Drums in a lift truck clamp are held between two rubber-faced pads. This piece carries the rubber and bolts to the arm, so that a worn pad can be changed. 600 a year.

Angles are about the drum's axis, upward from the pad's deepest line. Up is meant with the clamp lying on its back; in service that way is forward, and the drum stands upright.

- Rubber: 6 mm thick, bonded to the inner face, its own face at 288 mm radius.
- Arm plate behind: 260 mm wide, curved from 32° below to 31° above, and rolled to fit this piece.
- M10 screws come through the arm and reach 11.5 mm into this piece. They must not touch the rubber.
- A stiffener with its welds covers the middle 200 mm of the arm's back; the screws' seats are 25 mm across.
- Loads: 30.2 kN squeeze, and 7.85 kN of drum weight along the pad's width.

The squeeze only presses this piece against the arm, so strength hardly matters; thread length does. At 12 mm thick it would take 11.5 mm of a screw without a washer and, at nominal sizes, keep the points 0.5 mm short of the rubber. That is too little: a screw may be 0.35 mm too long, and the arm's plate and this one some 0.4 mm thin each, 1.15 mm in all, so a point could press 0.65 mm into the rubber. I therefore put a plain M10 washer, 20 mm across and 2 mm thick, under each screw head: that leaves 9.5 mm of thread, still ample, and 2.5 mm to the rubber, or 1.15 mm at worst, with a washer 0.2 mm thin as well. The washers must go back whenever a pad is changed.

The inner face is 288 + 6 = 294 mm in radius and the outer 306 mm. It covers 27° below to 31° above and is 258 mm wide, just inside the arm's edges.

Six tapped holes go right through, at 112 mm each side of the middle, in rows at -20°, 2° and 24°. At 112 mm the 25 mm screw seats cut only 0.5 mm into the edge of the stiffener's welds. The drum's 7.85 kN is 1.3 kN per screw, which M10 threads carry easily.

I cut it flat from 5052-H32 and roll it to the curve; this alloy bends well and stands the weather under paint. It weighs 2.5 kg, where steel would be 7.3 kg on the end of a moving arm.

The model, in build123d:

```python
"""Pad backing."""

from math import cos, radians, sin
from build123d import *

drum_r = 288  # 208 L steel drum, ISO 15750
rubber_t, backing_t = 6, 12
backing_r = drum_r + rubber_t
arm_ri = backing_r + backing_t
pad_from = -27
pad_to = 31
pad_w = 258
pad_screw_x, pad_screw_angles = 112, (-20, 2, 24)
pad_screw_d = 10  # M10; a 2 mm washer under each head keeps the points off the rubber
SIDES = (-1, 1)


def polar(r, angle):
    """(y, z) of the point at this radius and angle, from the drum's axis."""
    return Vector(-r * cos(radians(angle)), r * sin(radians(angle)))


def radial(x, r, angle):
    """A place on the arm whose z points away from the drum's axis."""
    return Rot(90 - angle, 0, 0) * Pos(x, 0, r)


def pad_section(inner, outer):
    with BuildSketch(Plane.YZ) as section:
        with BuildLine():
            for r in (inner, outer):
                ThreePointArc(polar(r, pad_from), polar(r, 0), polar(r, pad_to))
            for a in (pad_from, pad_to):
                Line(polar(inner, a), polar(outer, a))
        make_face()
    return section.sketch


with BuildPart() as backing:
    extrude(pad_section(backing_r, arm_ri), pad_w / 2, both=True)
    with Locations(*[radial(s * pad_screw_x, arm_ri, a) for s in SIDES for a in pad_screw_angles]):
        Hole(pad_screw_d / 2, 2 * backing_t)

result = backing.part
```
